A heated laboratory cabinet closes with a glazed door against a flat steel frame. Four strips on the frame seal the gap. This one runs along the top of the opening and, turned over, along the bottom.

- Its centreline is 634 mm long and meets those of the upright strips at right angles. The sealing line must run on round the corners.
- The frame offers a flat band 11 mm wide, centred on that line.
- With the door shut, the pane stands parallel to the frame, 11.5 mm off.
- Along the top, a magnet on the pane begins 6 mm outside the centreline.
- With the door open, nothing may reach the opening, which begins at least 8 mm inside the centreline.
- A 25 N catch holds the door, so all four strips together may push back with 10 N at most.
- The air is at 30 to 50 °C. Surfaces are wiped with 70% ethanol.
- 1600 a year.

The strip has to close an 11.5 mm gap while hardly pushing on the door, so I use a bending lip, not a solid cushion. It is an extruded EPDM profile of 60 Shore A with adhesive on its foot, cut to length. EPDM stands the warmth and the ethanol.

The foot is 10 mm wide and 1.2 mm thick. The lip, also 1.2 mm thick, stands 14 mm high when free, so the pane bends it back 2.5 mm. I estimate 8 N for all four strips, still to be tested.

The lip starts at the foot's outer edge and leans toward the opening. Bent, it spans √(16² − 10.3²) = 12 mm sideways, so its tip lies 7 mm inside the centreline. Leaning outward, it would run into the magnet at 6 mm.

Both ends are mitred at 45°, 644 mm long outside and 624 mm inside, so the lip continues into the upright strips.

CAD program (CadQuery, mm):

```python
"""Long seal."""

import cadquery as cq

SEAL_W = 10
SEAL_H = 14
SEAL_T = 1.2
SEAL_X = 317
SEAL_SECTION = ((-SEAL_W / 2, 0), (SEAL_W / 2, 0), (SEAL_W / 2, SEAL_T), (-4.5, SEAL_H), (-5.5, SEAL_H - 0.7), (3.5, SEAL_T), (-SEAL_W / 2, SEAL_T))
LONG_SEAL = 2 * SEAL_X
length = LONG_SEAL

seal = cq.Workplane("YZ").polyline(SEAL_SECTION).close().extrude(length / 2 + SEAL_W, both=True)

# mitred, so that the lip runs on round the corners
mitre = (
    cq.Workplane("XY")
    .polyline([
        (-length / 2 + SEAL_W, -SEAL_W),
        (length / 2 - SEAL_W, -SEAL_W),
        (length / 2 + SEAL_W, SEAL_W),
        (-length / 2 - SEAL_W, SEAL_W),
    ])
    .close()
    .extrude(2 * SEAL_H, both=True)
)

result = seal.intersect(mitre)
```
